- Holds five electrical pins rigidly above a motor's winding, so that a circuit board can plug onto them.
- Frame: z along the motor's axis, angles from the case's key rib.
- Pins on a 33.4 mm radius: three with 2.8 mm barbed tails at 11.5°, 0° and −11.5°; two with 1.4 mm tails at −20.5° and −25°. Their collars sit at z = 31.4, and the tails reach down to z = 27.2.
- Below: the stator stack, top at z = 21.15, 79.84 mm in diameter. Its winding fills the space inside 37.7 mm radius, up to z = 25.8.
- Around: a 79.9 mm bore with a rib 0.8 mm high at 0°.
- Above: the lid's rim at z = 32.5.
- A 61 mm rotor is lowered past it.
- The winding may reach 130 °C. The pins are pushed and pulled each time the lid is fitted or removed.

This part has to insulate, stand the winding's heat and hold pins in position, so it is moulded in PBT-GF30.

It is an arc of 48°. A wall about 2 mm thick stands on the outer edge of the stack, clear of the winding, and a shelf 2.4 mm thick reaches inwards over the coils. The shelf ends at 31.1 mm radius, so the 61 mm rotor passes it.

The outside follows the case's bore with 0.05 mm of play and is notched for the rib, which sets the pins' angle. The pin holes are 1% under the tails' size, so the barbs hold.

Above the shelf the wall rises to z = 31.9. That is 0.6 mm short of the lid: the lid always seats on its own flange, yet while it is on, the block cannot lift far if its bond fails. When the lid is removed, this stop rises with it, so the bond must hold the block against the pull on the pins.

The mould parts on top of the shelf. The wall below has 0.6° of draft.

The part in FreeCAD (millimetres):

```python
"""Terminal block."""

import math
import FreeCAD as App
import Part
from FreeCAD import Vector

STACK_Z = 1
BOARD_Z = 32.5
SEAT_R = 39.95
KEY_D, KEY_H, KEY_ROOT = 4, 0.8, 5.2
SHEETS, SHEET_T, SHEET_BOND = 56, 0.35, 0.01
STACK_L = SHEETS * (SHEET_T + SHEET_BOND) - SHEET_BOND
STACK_TOP = STACK_Z + STACK_L
SLOT_R = 37.9
TERMINAL_R, PHASE_ANGLES, SENSOR_ANGLES = 33.4, [11.5, 0, -11.5], [-20.5, -25]
PHASE_PIN, SENSOR_PIN = (4, 2.8, 4.8, 1.9), (1, 1.4, 1.6, 0.6)  # diameters of pin, tail, receptacle and lead
TERMINALS = [(angle, PHASE_PIN) for angle in PHASE_ANGLES] + [(angle, SENSOR_PIN) for angle in SENSOR_ANGLES]
BLOCK_ARC, BLOCK_PLAY, BLOCK_STRAIN, BLOCK_TOP = (-29, 19), 0.05, 0.01, BOARD_Z - 0.6
SHELF_R, SHELF_Z, SHELF_TOP = 31.1, 29, 31.4


def polar(r, angle):
    return r * math.cos(math.radians(angle)), r * math.sin(math.radians(angle))


def block_plan(inner_r, z, inset=0):
    """The block's outline at height z, with the groove for the key rib on +x, drawn in by the inset all round."""
    play = BLOCK_PLAY + inset
    inner_r += inset
    outer_r = SEAT_R - play
    key_x, key_r = SEAT_R - KEY_H + KEY_D / 2, KEY_D / 2 + play

    # The root arcs touch the outer arc from inside and the groove from outside
    root_r = KEY_ROOT - play
    reach, gap = outer_r - root_r, key_r + root_r
    root_x = (reach**2 + key_x**2 - gap**2) / (2 * key_x)
    root_y = math.sqrt(reach**2 - root_x**2)
    root_angle = math.degrees(math.atan2(root_y, root_x))
    toe_angle = math.degrees(math.atan2(-root_y, key_x - root_x))
    toe_x = key_x + (root_x - key_x) * key_r / gap
    toe_y = root_y * key_r / gap
    dx, dy = polar(root_r, (root_angle + toe_angle) / 2)
    mid_x, mid_y = root_x + dx, root_y + dy

    def ends(r):
        turn = math.degrees(math.asin(inset / r))
        return BLOCK_ARC[0] + turn, BLOCK_ARC[1] - turn

    def at(r, angle):
        return Vector(*polar(r, angle), z)

    inner_first, inner_last = ends(inner_r)
    first, last = ends(outer_r)
    edges = [
        Part.LineSegment(at(inner_r, inner_first), at(outer_r, first)),
        Part.Arc(at(outer_r, first), at(outer_r, (first - root_angle) / 2), at(outer_r, -root_angle)),
        Part.Arc(at(outer_r, -root_angle), Vector(mid_x, -mid_y, z), Vector(toe_x, -toe_y, z)),
        Part.Arc(Vector(toe_x, -toe_y, z), Vector(key_x - key_r, 0, z), Vector(toe_x, toe_y, z)),
        Part.Arc(Vector(toe_x, toe_y, z), Vector(mid_x, mid_y, z), at(outer_r, root_angle)),
        Part.Arc(at(outer_r, root_angle), at(outer_r, (root_angle + last) / 2), at(outer_r, last)),
        Part.LineSegment(at(outer_r, last), at(inner_r, inner_last)),
        Part.Arc(at(inner_r, inner_last), at(inner_r, (inner_first + inner_last) / 2), at(inner_r, inner_first)),
    ]
    return Part.Wire([edge.toShape() for edge in edges])


# Bonded on the stack and wired at the bench. In the case the key rib clocks it, the cover's spigot traps it, and the rotor passes inside it
draft = (SHELF_TOP - STACK_TOP) * math.tan(math.radians(0.6))
terminal = Part.makeLoft([block_plan(SHELF_R, STACK_TOP, draft), block_plan(SHELF_R, SHELF_TOP)], True, True)

hollow = Part.makeCone(SLOT_R + 0.1, SLOT_R, SHELF_Z - STACK_TOP, Vector(0, 0, STACK_TOP))
hollow = hollow.makeFillet(0.5, [e for e in hollow.Edges if e.BoundBox.ZMin > SHELF_Z - 0.1])
terminal = terminal.cut(hollow.rotated(Vector(0, 0, 0), Vector(0, 0, 1), 180))

rim = Part.Face(block_plan(SLOT_R, SHELF_TOP)).extrude(Vector(0, 0, BLOCK_TOP - SHELF_TOP))
terminal = terminal.fuse(rim).removeSplitter()

for angle, (_, tail, _, _) in TERMINALS:
    hole = Part.makeCylinder(
        tail * (1 - BLOCK_STRAIN) / 2, SHELF_TOP - SHELF_Z, Vector(*polar(TERMINAL_R, angle), SHELF_Z)
    )
    terminal = terminal.cut(hole)

result = terminal
Part.show(result)
```
